In an outrunner motor the magnets spin around the coils, and a ring behind them closes the magnetic path and holds them in. This brief is for that ring; 4,000 are needed a year.

- Magnets: fourteen, with poles alternating, glued to the ring's inside. Each is 4.2 mm wide, 6 mm high and 1.8 mm thick, weighs 0.34 g and gives about 1.2 T. Their outer faces lie at radius 12.98 mm and their lower ends 5.5 mm above the motor's foot.
- Cap: an aluminium spigot 25.96 mm in diameter enters the ring from above and is bonded. The cap's rim stops the ring 13.3 mm above the foot.
- Speed: up to 26,000 rpm, so balance matters and so does every gram.
- Outdoor use, in dust and some damp.

The path needs iron, so aluminium is out; mild steel carries close to 2 T and is cheap. The ring is turned and bored from tube in one chucking, which keeps inside and outside concentric, then painted outside against rust.

The bore is 26 mm, leaving 0.02 mm for glue on magnets and spigot. The outside is 28 mm, a 1 mm wall.

Flux sets that wall. Half of each magnet's flux goes each way: 2.1 × 6 mm × 1.2 T through 1 × 8 mm of steel is 1.9 T, near the limit. Strength asks far less: at full speed the magnets and the ring's own mass cause about 19 MPa.

The ring is 8 mm high, from the cap's rim to 0.2 mm below the magnets. A 0.2 mm chamfer inside the top edge leads it onto the spigot, and a 0.4 mm one breaks the outer lower edge.

CAD program (OpenSCAD, mm):

```openscad
// Flux ring.

$fn = 96;

bell_d = 28;
ring_bore = 26;
ring_z = 5.3;
ring_h = 8;
ring_chamfer = 0.4;
ring_lead = 0.2;

module ring() {
    r_out = bell_d / 2;
    r_in = ring_bore / 2;

    rotate_extrude()
        polygon([
            [r_in, 0],
            [r_out - ring_chamfer, 0],
            [r_out, ring_chamfer],
            [r_out, ring_h],
            [r_in + ring_lead, ring_h],
            [r_in, ring_h - ring_lead]
        ]);
}

translate([0, 0, ring_z])
    ring();
```
